Welding wire leaves a spool and enters a conduit. A bracket has to hold the conduit's inlet in the spool's middle plane, in line with the wire.

- Datum: the centre of the inlet's seat, which is square to the wire. The inlet has an M12 thread, 14 mm long, a 22 mm collar and a 6 mm thick nut.
- The wall that carries the bracket is parallel to the wire, 66 mm to one side. It has two M6 threads, 184 and 214 mm from the seat, back toward the spool.
- The spool turns 16 mm in front of that wall and covers the screws.
- If the conduit snags, it pulls away from the wall with 150 N, 132 mm beyond the seat.
- Workshop air with dust and spatter.
- 40 pieces a year.

The snagged conduit governs. At the nearer screw the moment is 150 N x 316 mm = 47 N m. A strip 40 mm wide, less its 7 mm hole, has 198 mm³ of section modulus at 6 mm thickness: 240 N/mm², within S355. At 4 mm it would be about 540 N/mm² and the bracket would bend.

The spool limits the other side. Six millimetres of steel and a low button head of 3.3 mm leave nearly 7 mm to the turning flange.

The part is a laser-cut strip with one right-angle bend. The inside radius is 10 mm, over one and a half thicknesses, so the steel doesn't crack. The long leg lies on the wall and ends 12 mm past the last screw. The short leg has a 12.5 mm hole for the inlet and ends 18 mm beyond its centre, enough for the collar. The 7 mm screw holes leave play to line the inlet up with the wire.

CAD program (FreeCAD, mm):

```python
"""Guide bracket. The origin is the seat of the conduit's socket, and y runs back to the spool."""

import math

import FreeCAD as App
import Part
from FreeCAD import Vector

CLEAR = {3: 3.4, 4: 4.5, 5: 5.5, 6: 6.6, 8: 9, 10: 11, 12: 13.5}
MAST_BACK = 206
SPOOL_X = 222
SPOOL_W = 100
GUIDE_AT = (SPOOL_X + SPOOL_W / 2, -225, 448)
GUIDE_W = 40
GUIDE_T = 6
GUIDE_BEND = 10
GUIDE_HOLES = (184, 214)

x = MAST_BACK - GUIDE_AT[0]
top = GUIDE_HOLES[1] + 12
end = 18
z = -GUIDE_W / 2
outer = GUIDE_BEND + GUIDE_T
cx, cy = x + outer, outer  # centre of the bend


def bend(radius):
    """A quarter arc about the centre of the bend, from the upright leg to the foot."""
    d = radius * math.sqrt(0.5)
    return Part.Arc(Vector(cx - radius, cy, z), Vector(cx - d, cy - d, z), Vector(cx, cy - radius, z))


section = [
    Part.LineSegment(Vector(x, top, z), Vector(x, cy, z)),
    bend(outer),
    Part.LineSegment(Vector(cx, 0, z), Vector(end, 0, z)),
    Part.LineSegment(Vector(end, 0, z), Vector(end, GUIDE_T, z)),
    Part.LineSegment(Vector(end, GUIDE_T, z), Vector(cx, GUIDE_T, z)),
    bend(GUIDE_BEND),
    Part.LineSegment(Vector(x + GUIDE_T, cy, z), Vector(x + GUIDE_T, top, z)),
    Part.LineSegment(Vector(x + GUIDE_T, top, z), Vector(x, top, z)),
]
profile = Part.Face(Part.Wire([s.toShape() for s in section]))
bracket = profile.extrude(Vector(0, 0, GUIDE_W))

for s in GUIDE_HOLES:
    bracket = bracket.cut(Part.makeCylinder((CLEAR[6] + 0.4) / 2, GUIDE_T, Vector(x, s, 0), Vector(1, 0, 0)))
bracket = bracket.cut(Part.makeCylinder(12.5 / 2, GUIDE_T, Vector(0, 0, 0), Vector(0, 1, 0)))

result = bracket
Part.show(result)
```
